- Base of a bench-top water heater; carries pump, heating tube and mains parts.
- Datum: bench, x from the middle, y rearward, z up. Underside at z = 12, rear at y = 205.
- Cover: 170 mm wide, 1.5 mm thick, top at z = 164, front rolled to 85 mm radius about y = -25, z = 79. It closes top and front only.
- Floor: feet (±65; -66, 185), with M4 screws: the front two pass through into nuts in the cover's lip, which lies on the floor, and the rear two hold in clinch nuts pressed into 5.4 mm holes in the floor; pump, 44 x 30 mm M4 pattern about (-49, 72); tube supports M4 (41 and 69; 0, 132); partition M4 (-60 and 20; -16).
- Rear (x, z): mains inlet 27.5 x 47.5 at (-55, 118); 16 mm socket (14, 108); grommets for 26 mm holes (-49, 46.5), (55, 108.5); M4 cover screws (±55, 153), shelf screws (-70 and 0, 76).
- Leaks must run out, mostly under the element's joint at (55, -35). Air must pass. The metal must be earthed.
- 300 a year.

The cover leaves floor, sides and rear to this part. One blank of 1.5 mm 5052-H32 gives all four: it is cut flat with every opening, then three walls are folded up. This alloy bends to a 1.5 mm inner radius without cracking.

The side walls follow the cover's curve 2 mm inside its outer face, which leaves 0.5 mm for the cover to slide. The chassis is 169 mm wide, just inside the cover's 170. The rear wall stands between the side walls with 0.3 mm a side, and the bends are relieved at the corners.

Five slots along the floor let air in and water out. Two more, 36 x 4 mm, lie right under the element's joint, so a leak there drains at once. Two upright slots in the rear wall let warm air leave. The whole piece is powder coated against water, with the earth stud's place at the rear masked to bare metal.

CAD program (build123d, mm):

```python
"""Heater chassis."""

import math
from build123d import *

G38 = (16.662, 1.337, 15.25)
G34 = (26.441, 1.814, 24.5)
SHEET = 1.5
BEND_R = 1.5
SHEET_PLAY = 0.5  # between folded pieces
INLET_CUT = (27.5, 47.5)  # IEC 60320 C14 with switch and fuse
HEATER_W = 170
HEATER_LOW = 12
HEATER_TOP = 164
HEATER_REAR = 205
NOSE_Y = -25
NOSE_R = 85
NOSE_SWEEP = 132
HEATER_FLOOR = HEATER_LOW + SHEET
HEATER_FRONT = -78
HEATER_FEET = [(s * 65, y) for y in (-66, 185) for s in (-1, 1)]
HEATER_SCREWS_X, HEATER_SCREW_Z = (-55, 55), 153
PUMP_AT, PUMP_AXIS, PUMP_SCREWS = (-49, 72), 33, [(-22, -15), (22, -15), (-22, 15), (22, 15)]
PUMP_OUTLET = (28, 50, PUMP_AXIS + 22)  # level, from the top of its case
BLOCK_W = 40
BLOCK_SCREWS = [(-14, 27), (14, 27)]
TUBE_X = 55
TUBE_ENDS = (27, 105)
TUBE_Z = HEATER_FLOOR + PUMP_OUTLET[2]
PARTITION_SCREWS = [(-60, -16), (20, -16)]
SHELF_SCREWS_X = (-70, 0)
SHELF_SCREW_Z = 76
HEATER_INLET, HEATER_SOCKET, HEATER_EARTH, HEATER_VENTS, HOSE_HOLE = (-55, 118), (14, 108), (-28, 135), (-10, 118), 26  # x, z in the rear wall
BONDED = {G38: (17.28, 19.63, 23.8, 2.03), G34: (27.05, 29.89, 34.93, 2.49)}  # bonded seals: bore of the lip, bore and outside of the steel ring, thickness
WEEP_SLOTS_Y, WEEP_SLOT = (-31, -39), (36, 4)  # in the floor under the element's joint
SWITCH_RISE = 18
CLEAR = {3: 3.4, 4: 4.5, 5: 5.5, 6: 6.6, 8: 9}
LOW = (Align.CENTER, Align.CENTER, Align.MIN)
FORE = (0, -1, 0)


def folded(plane, points):
    """The section of a folded sheet whose outer face runs counter-clockwise through these corners."""
    with BuildSketch(plane) as strip:
        with BuildLine():
            FilletPolyline(*points, radius=BEND_R + SHEET)
            offset(amount=SHEET, side=Side.LEFT)
        make_face()
    return strip.sketch


def around(centres, offsets):
    return [(x + u, y + v) for x, y in centres for u, v in offsets]


NOSE_Z_MID = HEATER_TOP - NOSE_R


def on_nose(angle, radius=NOSE_R):
    """y and z on the heater's round front, at that angle from its top."""
    return (NOSE_Y - radius * math.sin(math.radians(angle)), NOSE_Z_MID + radius * math.cos(math.radians(angle)))


BLOCKS = [Pos(TUBE_X, TUBE_ENDS[0], TUBE_Z) * Rot(0, 0, 180), Pos(TUBE_X, TUBE_ENDS[1], TUBE_Z)]  # end block, inlet block
BLOCK_FEET = [tuple((b * Pos(x, y, 0)).position)[:2] for b in BLOCKS for x, y in BLOCK_SCREWS]
HOSE_WAYS = [(PUMP_AT[0], HEATER_FLOOR + PUMP_AXIS), (TUBE_X, TUBE_Z + BLOCK_W / 2 + BONDED[G38][3] + SWITCH_RISE)]
SHELF_SCREWS = [(x, SHELF_SCREW_Z) for x in SHELF_SCREWS_X]

half, r, top = HEATER_W / 2 - 0.5, NOSE_R - SHEET - SHEET_PLAY, HEATER_TOP - SHEET - SHEET_PLAY
relief = SHEET + BEND_R + 1
with BuildPart() as chassis:
    extrude(folded(Plane.XZ.offset(-HEATER_REAR), [(-half, top), (-half, HEATER_LOW), (half, HEATER_LOW), (half, top)]), HEATER_REAR - NOSE_Y + NOSE_R, dir=FORE)
    with BuildSketch(Plane.YZ):  # the side walls follow the cover
        with BuildLine():
            Polyline(on_nose(NOSE_SWEEP, r), (HEATER_FRONT, HEATER_LOW + relief + 1), (HEATER_FRONT, HEATER_LOW), (HEATER_REAR, HEATER_LOW), (HEATER_REAR, top), on_nose(0, r))
            ThreePointArc(on_nose(0, r), on_nose(NOSE_SWEEP / 2, r), on_nose(NOSE_SWEEP, r))
        make_face()
    extrude(amount=HEATER_W, both=True, mode=Mode.INTERSECT)
    with Locations((0, HEATER_REAR, HEATER_LOW)):
        Box(HEATER_W, 2 * relief, 2 * relief, mode=Mode.SUBTRACT)
    extrude(folded(Plane.YZ, [(HEATER_REAR - 10, HEATER_LOW), (HEATER_REAR, HEATER_LOW), (HEATER_REAR, HEATER_TOP)]), half - relief, both=True)
    with Locations((0, HEATER_REAR - SHEET / 2, HEATER_LOW + relief)):
        Box(2 * (half - SHEET - 0.3), SHEET, top - HEATER_LOW - relief, align=LOW)
    with BuildSketch(Plane.XY.offset(HEATER_LOW)):
        for d, centres in ((CLEAR[4], HEATER_FEET[:2] + BLOCK_FEET + PARTITION_SCREWS + around([PUMP_AT], PUMP_SCREWS)), (5.4, HEATER_FEET[2:])):
            with Locations(*centres):
                Circle(d / 2)
        with Locations((5, 90)):  # air comes in below, and leaked water runs out
            with GridLocations(0, 28, 1, 5):
                SlotOverall(22, 4, rotation=90)
        with Locations(*[(TUBE_X, y) for y in WEEP_SLOTS_Y]):
            SlotOverall(*WEEP_SLOT)
    extrude(amount=SHEET, mode=Mode.SUBTRACT)
    with BuildSketch(Plane.XZ.offset(-HEATER_REAR)):  # inlet, socket, hoses, screws and vents
        with Locations(HEATER_INLET):
            RectangleRounded(*INLET_CUT, 1)
        for d, centres in ((16.2, [HEATER_SOCKET]), (HOSE_HOLE, HOSE_WAYS), (4, [HEATER_EARTH]), (CLEAR[4], [(x, HEATER_SCREW_Z) for x in HEATER_SCREWS_X] + SHELF_SCREWS)):
            with Locations(*centres):
                Circle(d / 2)
        with Locations(HEATER_VENTS):
            with GridLocations(9, 0, 2, 1):
                SlotOverall(44, 4, rotation=90)
    extrude(amount=SHEET, mode=Mode.SUBTRACT)

result = chassis.part
```
